The stator of a small two-phase stepper motor is a stack of sheets, 16 mm long. This is the repeated sheet; a closing sheet ends the stack. Sizes are from the motor's axis.

- Rotor: 25.84 mm across with 50 teeth; the gaps between them are 1 mm wide and 0.55 deep. Air gap 0.08 mm a side.
- Eight coils, one to a pole, alternate poles forming a phase. The phases must act a quarter of a tooth pitch apart.
- Wire of 0.35 mm is wound in place through the slots' mouths.
- End caps: spigots of 25.98 mm enter the bore; four M3 tie screws pass on a 31 mm square.
- Outside: within 42 mm square.
- The field alternates at 750 Hz at full thrust; the iron may lose about 3 W.
- The stack must hold together by itself for grinding and winding.
- 93,000 a year.

At 750 Hz plain steel would overheat the motor, so the sheet is 0.5 mm electrical steel M400-50A, with a phosphate coat to insulate it from the next. I expect a loss just under 3 W, still to be measured. At 93,000 a year it is stamped.

Eight poles stand 45° apart. With a rotor pitch of 7.2° that is 6.25 pitches, which gives the quarter-pitch shift between neighbours. Each pole has six teeth with the rotor's own gaps. A slot mouth of 1.4 mm lets the wire in and leaves the outermost teeth as wide as the rest.

The poles are 3.4 mm wide. Their flux splits two ways in the yoke, which needs 1.7 mm. It has 2.0 at the flat sides, and 2.6 at a tie hole, counting the metal on both sides of the hole.

Eight half-sheared pegs, 0.25 mm high and 0.02 larger than their sockets, lock each sheet to the next. They lie in the corners, outside the slots. The bore is 26 mm once the stack is ground, and the model shows it so. The die must punch it at 25.9, which leaves 0.05 a side to grind; punched at 26, it would end too wide for the air gap and the spigots. The tie holes are 3.4.

The model, in CadQuery:

```python
"""Stator lamination."""

from math import cos, radians, sin, tan
import cadquery as cq

WIDTH = 42
M3 = 3
CLEAR = {M3: 3.4}
NEMA_HOLES = 31
SHEET_T = 0.5
STACK_D = 50
POLES, POLE_W, POLE_TEETH = 8, 3.4, 6
STATOR_BORE, SHOE_BACK, YOKE, SLOT_MOUTH, SLOT_R = 26, 14.1, 19, 1.4, 0.3
TOOTH_GAP, TOOTH_DEPTH = 1, 0.55  # between the teeth of stator and rotor
LOCK_D, LOCK_H, LOCK_PRESS, LOCK_AT = 1.5, 0.25, 0.02, (18.5, 11.5)  # half-sheared pegs lock each sheet to the next
ROTOR_TEETH = 50
POLE_STEP, TOOTH_STEP = 360 / POLES, 360 / ROTOR_TEETH


def pair(span, y):
    return [(-span / 2, y), (span / 2, y)]


def grid(across, along, y=0, rows=2):
    return [at for row in range(rows) for at in pair(across, y + along * (row - (rows - 1) / 2))]


def both_sides(half):
    """A closed outline from its half on one side of the first axis."""
    return [*half, *[(u, -v) for u, v in reversed(half) if v]]


NEMA_AT = grid(NEMA_HOLES, NEMA_HOLES)
STATOR_LOCKS_AT = grid(2 * LOCK_AT[0], 2 * LOCK_AT[1]) + grid(2 * LOCK_AT[1], 2 * LOCK_AT[0])
STATOR_GAPS = [pole * POLE_STEP + (k + 1 - POLE_TEETH / 2) * TOOTH_STEP for pole in range(POLES) for k in range(POLE_TEETH - 1)]


def slot_corners():
    """A winding slot that lies along x, between two poles."""
    half = radians(POLE_STEP / 2)
    side = POLE_W / 2
    return both_sides([(SHOE_BACK, side / cos(half) - SHOE_BACK * tan(half)),
                       (YOKE * cos(half) + side * sin(half), side * cos(half) - YOKE * sin(half)),
                       (YOKE / cos(half), 0)])


def stator_sheet():
    slot = cq.Workplane("XY").polyline(slot_corners()).close().extrude(SHEET_T).edges("|Z").fillet(SLOT_R)
    mouth = cq.Workplane("XY").center(SHOE_BACK, 0).rect(POLE_W, SLOT_MOUTH).extrude(SHEET_T)
    slot = slot.union(mouth)

    sheet = (
        cq.Workplane("XY")
        .rect(WIDTH, WIDTH)
        .extrude(SHEET_T)
        .intersect(cq.Workplane("XY").circle(STACK_D / 2).circle(STATOR_BORE / 2).extrude(SHEET_T))
    )
    for pole in range(POLES):
        sheet = sheet.cut(slot.rotate((0, 0, 0), (0, 0, 1), (pole + 0.5) * POLE_STEP))

    gaps_at = [cq.Location((0, 0, 0), (0, 0, 1), angle) * cq.Location((STATOR_BORE / 2, 0, 0)) for angle in STATOR_GAPS]
    return (
        sheet
        .pushPoints(gaps_at)
        .slot2D(2 * TOOTH_DEPTH, TOOTH_GAP)
        .cutThruAll()
        .pushPoints(NEMA_AT)
        .circle(CLEAR[M3] / 2)
        .cutThruAll()
    )


def interlocks(sheet, places):
    pegs = cq.Workplane("XY").pushPoints(places).circle((LOCK_D + LOCK_PRESS) / 2).extrude(SHEET_T + LOCK_H)
    pockets = cq.Workplane("XY").pushPoints(places).circle(LOCK_D / 2).extrude(LOCK_H)
    return sheet.union(pegs).cut(pockets)


result = interlocks(stator_sheet(), STATOR_LOCKS_AT)
```
